One of two equal flaps that together form the elevator of a drone.

- Datum: the hinge axis, a fixed Ø4 rod.
- Ahead of it, 9 mm away, is the tailplane's rear face, about 16 mm thick.
- Span: 505 mm from the aircraft's centreline to a fixed tail corner. A hinge bracket 4 mm thick stands on the centreline. Its foot, 30 mm wide, 14 mm high and 1.2 mm thick, lies on the tailplane's rear face.
- Travel: 25° up and down.
- Drive: a horn with a flat foot, 24 mm wide, is centred on the centreline and fixed under both flaps.
- Air load: 0.42 N m about the hinge, spread along the flap, at 30 m/s.
- It may warm by 40 °C in the sun.
- Four other control surfaces, 1.7 m in all per aircraft, may share the section.
- 120 flaps a year.

The section is constant from end to end, so a drawn profile suits it. Alone, 60 m a year would hardly justify a die. With the other surfaces it becomes about 160 m, and one die serves all six. ASA stands the sun, and this piece is only sawn and painted.

The nose is a 7.25 mm radius about the hinge, so the gap to the tailplane stays 1.75 mm at every angle, and 0.55 mm at the hinge bracket's foot. The chord is 55 mm behind the hinge and ends in a 2.4 mm edge. Walls are 0.8 mm, with two webs and a built-in tube of 4.3 mm bore that turns on the rod.

The horn drives only the inner end, so the closed section has to resist twist. I estimate 1.4° at the far end under the full air load.

A length of 500 mm leaves 2.5 mm at the tail corner. Warming by 40 °C takes up about 1.9 mm of it.

The model, in FreeCAD:

```python
"""Elevator half."""

import math
import FreeCAD as App
import Part
from FreeCAD import Vector

BOOM_X = 550
EDGE = 2.4
CORNER_R = 45
TAIL_HALF = BOOM_X - CORNER_R
FLAP_CHORD, FLAP_R, FLAP_WALL, HINGE_D = 55, 7.25, 0.8, 4
ELEVATOR_GAP = 5
ELEVATOR_END_GAP = 2.5  # room for each half to grow in the sun

FLAP_FLANK = math.asin((FLAP_R - EDGE / 2) / FLAP_CHORD)  # half of the wedge's angle
LENGTH = TAIL_HALF - ELEVATOR_END_GAP - ELEVATOR_GAP / 2  # length along the hinge


def wedge(r, tail):
    y, z = r * math.sin(FLAP_FLANK), r * math.cos(FLAP_FLANK)
    end_z = z - (tail - y) * math.tan(FLAP_FLANK)
    nose = Part.Arc(Vector(0, y, z), Vector(0, -r, 0), Vector(0, y, -z)).toShape()
    flanks = Part.makePolygon([
        Vector(0, y, -z),
        Vector(0, tail, -end_z),
        Vector(0, tail, end_z),
        Vector(0, y, z),
    ])
    return Part.Face(Part.Wire([nose] + flanks.Edges)).extrude(Vector(LENGTH, 0, 0))


def web(y, height):
    return Part.makeBox(LENGTH, FLAP_WALL, height, Vector(0, y - FLAP_WALL / 2, -height / 2))


def rod(r):
    return Part.makeCylinder(r, LENGTH, Vector(0, 0, 0), Vector(1, 0, 0))


flap = wedge(FLAP_R, FLAP_CHORD).cut(wedge(FLAP_R - FLAP_WALL, FLAP_CHORD - 8))
flap = flap.multiFuse([
    web(0, 2 * FLAP_R - FLAP_WALL),
    web(24, 2 * (FLAP_R - 24 * math.sin(FLAP_FLANK)) - FLAP_WALL),
    rod(HINGE_D / 2 + 0.15 + FLAP_WALL),
])
flap = flap.cut(rod(HINGE_D / 2 + 0.15))

result = flap.removeSplitter()
Part.show(result)
```
